Three circuit boards lie side by side low in a robot's hull, under the motors, and need a common base that also spreads their heat. Origin: middle of the base's underside, x forward, y left, mm.

The hull offers four posts with M3 threads at x −21 and 18, y ±14. The boards are 83 long, centred on x 4 and on y −25.5, 0 and 25.5. Each is screwed at x 28 to two bought press-in standoffs, 4.2 across, at ±7.8 from its centre line (±9.3 for the middle one). At x −36 each slides onto one bought press-in post, 5.4 across, on its centre line, because the motors hide that end from a screwdriver.

The hull leaves x −43 to 43.5 and y ±37.8. A landing reaches about 160 g. The hull is sealed, so no air moves through. One a robot, 120 a year.

The base has to conduct heat, hold press-in posts and cost little at 120 a year. A flat plate of 5052 sheet does all three: it is soft enough for the posts to clinch in, and needs no bend.

It measures 85 x 75 mm with 3 mm corners, which fills the room but for a small gap all round. All three boards so share one plate. The thickness is 1.5 mm.

Outline and the four 3.4 mm screw holes are cut by laser. The nine post holes are drilled in a jig instead, since clinching needs a round, clean hole: six of 4.2 mm at x 28, three of 5.4 mm at x −36.

The two outermost standoff holes, at y ±33.3, have their centres only 4.2 mm from the plate's side edges, where standoffs of this size ask for about 6 mm. Pressed in freely, they can bulge the edge into the 0.3 mm gap beside it and hold less well. The hull leaves no room for a plate that much wider, so a fixture backs both side edges while the standoffs are pressed in. Its two steel bars stand no higher than the 1.5 mm sheet, clear of the punch, and one is screwed up against the plate, so that the laser's tolerance leaves no gap for a bulge.

The four hull screws stand between the two rows of posts, so in a landing the plate is held near its middle and overhangs by 21.5 mm at the rear and 24.5 mm at the front.

The model, in FreeCAD:

```python
"""Tray."""

import FreeCAD as App
import Part
from FreeCAD import Vector

SIDES = (1, -1)  # left, right
CLEAR = {2: 2.4, 2.5: 2.9, 3: 3.4, 4: 4.5, 5: 5.5}  # clearance holes, ISO 273
TRAY_X = 79.5
TRAY_L = 85
TRAY_W = 75
TRAY_T = 1.5
STANDOFF_D = 4.2
TAIL_POST_D = 5.4
TRAY_HOLES = [(x, s * 14) for x in (-21, 18) for s in SIDES]
LOWER_BOARD_X = 83.5
DRIVER_Y = 25.5
DRIVER_HOLES, POWER_HOLES = [(24, s * 7.8) for s in SIDES], [(24, s * 9.3) for s in SIDES]
TAIL_SLOT = -40  # under the motors a board is only slid onto a post, so it comes out with the drives in place
TAIL_POSTS = [(LOWER_BOARD_X + TAIL_SLOT, y) for y in (DRIVER_Y, 0, -DRIVER_Y)]
STANDOFFS = [(LOWER_BOARD_X + u, y + v) for y, holes in ((DRIVER_Y, DRIVER_HOLES), (0, POWER_HOLES), (-DRIVER_Y, DRIVER_HOLES)) for u, v in holes]
CLINCH_HOLES = [(STANDOFFS, STANDOFF_D), (TAIL_POSTS, TAIL_POST_D)]  # a fixture backs the side edges while the standoffs are pressed in


def plate(length, width, thickness, holes=(), hole_d=0, corner=2):
    flat = Part.makeBox(length, width, thickness, Vector(-length / 2, -width / 2, 0))
    uprights = [e for e in flat.Edges if abs(e.CenterOfMass.z - thickness / 2) < 1e-6]
    flat = flat.makeFillet(corner, uprights)
    for x, y in holes:
        flat = flat.cut(Part.makeCylinder(hole_d / 2, thickness, Vector(x, y, 0)))
    return flat


def tray_blank():
    return plate(TRAY_L, TRAY_W, TRAY_T, TRAY_HOLES, CLEAR[3], 3)


tray = tray_blank()
for places, d in CLINCH_HOLES:
    for x, y in places:
        tray = tray.cut(Part.makeCylinder(d / 2, TRAY_T, Vector(x - TRAY_X, y, 0)))

result = tray
Part.show(result)
```
